Job: carry the rotating upper half of a camera head on a hobby servo's upright shaft, through a steadying bearing. Heights are from the end of that shaft, upward.
- Servo: 24-tooth spline, 5.76 mm over the tips and 3.4 mm long. A fixed 13 mm collar ends at −3.9 mm. The servo's 2.6 × 8 mm centre screw has a 5 mm head.
- Fixed plate with a 14.3 mm hole, from 2.2 to 8.6 mm.
- Bearing with a 12.7 mm bore, from 8.8 to 12.75 mm. It takes side load only; its inner ring is 14.5 mm across.
- Plastic floor above, underside at 21.9 mm, with a 9.5 mm centre hole and four 6-32 clearance holes on a 19.56 mm circle.
- Torque 0.63 N m, 1.4 N m when knocked, weight 11.3 N. A knock bends the hub with 3.95 N m at the bearing.
- Yearly need: 500.

All the working faces share one axis, so the hub is turned in 6061-T6 and the spline socket broached. An undercut at the socket's floor gives the broach somewhere to run out.

The journal is 12.67 mm, a slip fit in the bearing. A 6.5 mm well runs down its middle for the centre screw and driver. At the bearing the remaining tube has a section modulus of 186 mm³, so the knock gives 3,950 / 186 = 21 MPa.

The 14.3 mm shoulder starts 0.8 mm above the bearing. The centre screw therefore clamps the hub against the end of the servo's shaft, and no clamping force passes through the bearing.

The 25.4 × 5.08 mm flange has eight 6-32 threads, so the floor can be set in 45° steps. A 9.2 mm pilot, 1 mm high, centres it.

The model, in CadQuery:

```python
"""Shaft hub, upright as fitted. z = 0 is the socket's mouth, 3.4 mm below the end of the servo's shaft."""

from math import cos, radians, sin
import cadquery as cq

LEAD_IN = 0.4  # chamfer at the journal's lower end and the socket's mouth
NO6_D = 3.505
CENTRE_CLEAR = 2.8
CASE_DOWN = 30
SHAFT_TOP = 13.2
SPLINE_TEETH, SPLINE_D, SPLINE_ROOT, SPLINE_L = 24, 5.76, 5.14, 3.4  # 24-tooth standard servo spline
CASE_SCREW_PROUD = 0.5
STANDOFF_L = 15.875
SPOT_FACE_T = 5.9
PAN_BORE = 12.7
PAN_FLANGE_T = 1
MOUNT_T = 3.175
HUB_PCD, HUB_HOLES = 19.56, 8
FLANGE_D, HUB_FLANGE_T = 25.4, 5.08
HUB_L, HUB_SHOULDER_D = 25.3, 14.3  # the hub is screwed down on the end of the pan servo's shaft; its journal slides in the bearing, which takes the side load
HUB_SHOULDER_GAP = 0.8  # over the inner ring, so that the tight centre screw loads neither this bearing nor the servo's
JOURNAL_D = PAN_BORE - 0.03  # slip fit
SOCKET_DEPTH, SOCKET_BORE, SPLINE_PLAY = SPLINE_L, 5.3, 0.02  # a push fit on the 24-tooth spline
UNDERCUT_D, UNDERCUT_W = 6.2, 0.5  # at the socket's floor, where the broach runs out
SCREW_WELL_D = 6.5
PILOT_H, PILOT_PLAY = 1, 0.3
TURNED_CHAMFER = 0.3
GAP = 31.75  # this and CHEEK_GAP are widths elsewhere in the head; here they only set WEB, 2.04
FLOOR_BORE = 9.5
CHEEK_GAP = 62.23
EAR_Z = CASE_SCREW_PROUD + CASE_DOWN
BASE_TOP = EAR_Z + STANDOFF_L + SPOT_FACE_T
PAN_BEARING_TOP = BASE_TOP + MOUNT_T + PAN_FLANGE_T
HUB_Z = EAR_Z + SHAFT_TOP - SOCKET_DEPTH
JOURNAL_L = PAN_BEARING_TOP + HUB_SHOULDER_GAP - HUB_Z
CHEEK_IN = CHEEK_GAP / 2
WEB = CHEEK_IN - GAP / 2 - SHAFT_TOP  # under the centre screw's head
SOCKET_TEETH_L = SOCKET_DEPTH - UNDERCUT_W


def serration(tip_d, root_d):
    """The corners of the servo's spline."""
    step = radians(180 / SPLINE_TEETH)
    return [(d / 2 * cos(k * step), d / 2 * sin(k * step)) for k, d in enumerate([tip_d, root_d] * SPLINE_TEETH)]


SOCKET_TEETH = serration(SPLINE_D + SPLINE_PLAY, SPLINE_ROOT + SPLINE_PLAY)


def socket_profile(top):
    """Half section of the hub's bore, from the top down to the spline socket's mouth."""
    c, well, seat = TURNED_CHAMFER, SCREW_WELL_D / 2, SOCKET_DEPTH + WEB
    mouth = [(well + c, top), (well, top - c)] if top - seat > well + c else [(well, top)]
    return [*mouth, (well, seat), (CENTRE_CLEAR / 2, seat), (CENTRE_CLEAR / 2, SOCKET_DEPTH), (UNDERCUT_D / 2, SOCKET_DEPTH),
            (UNDERCUT_D / 2, SOCKET_TEETH_L), (SOCKET_BORE / 2, SOCKET_TEETH_L), (SOCKET_BORE / 2, LEAD_IN), (SOCKET_BORE / 2 + LEAD_IN, 0)]


def flange_profile(face, thickness, pilot_d):
    """Half section of a flange and the pilot on its face, from under the rim upward."""
    c, rim, pilot = TURNED_CHAMFER, FLANGE_D / 2, pilot_d / 2
    return [(rim - c, face - thickness), (rim, face - thickness + c), (rim, face - c), (rim - c, face),
            (pilot, face), (pilot, face + PILOT_H - c), (pilot - c, face + PILOT_H)]


HUB_SHANK = [(JOURNAL_D / 2 - LEAD_IN, 0), (JOURNAL_D / 2, LEAD_IN), (JOURNAL_D / 2, JOURNAL_L),
             (HUB_SHOULDER_D / 2, JOURNAL_L), (HUB_SHOULDER_D / 2, HUB_L - HUB_FLANGE_T)]
HUB_FLANGE = flange_profile(HUB_L, HUB_FLANGE_T, FLOOR_BORE - PILOT_PLAY)
outside = HUB_SHANK + HUB_FLANGE
top = HUB_L + PILOT_H

socket = cq.Workplane("XY").polyline(SOCKET_TEETH).close().extrude(SOCKET_TEETH_L)

hub = (
    cq.Workplane("XZ")
    .polyline(outside + socket_profile(top)).close()
    .revolve(360, (0, 0, 0), (0, 1, 0))
    .cut(socket)
    .faces(">Z").workplane(origin=(0, 0, 0))
    .polarArray(HUB_PCD / 2, 0, 360, HUB_HOLES)
    .hole(NO6_D)  # tapped 6-32
)

result = hub
```
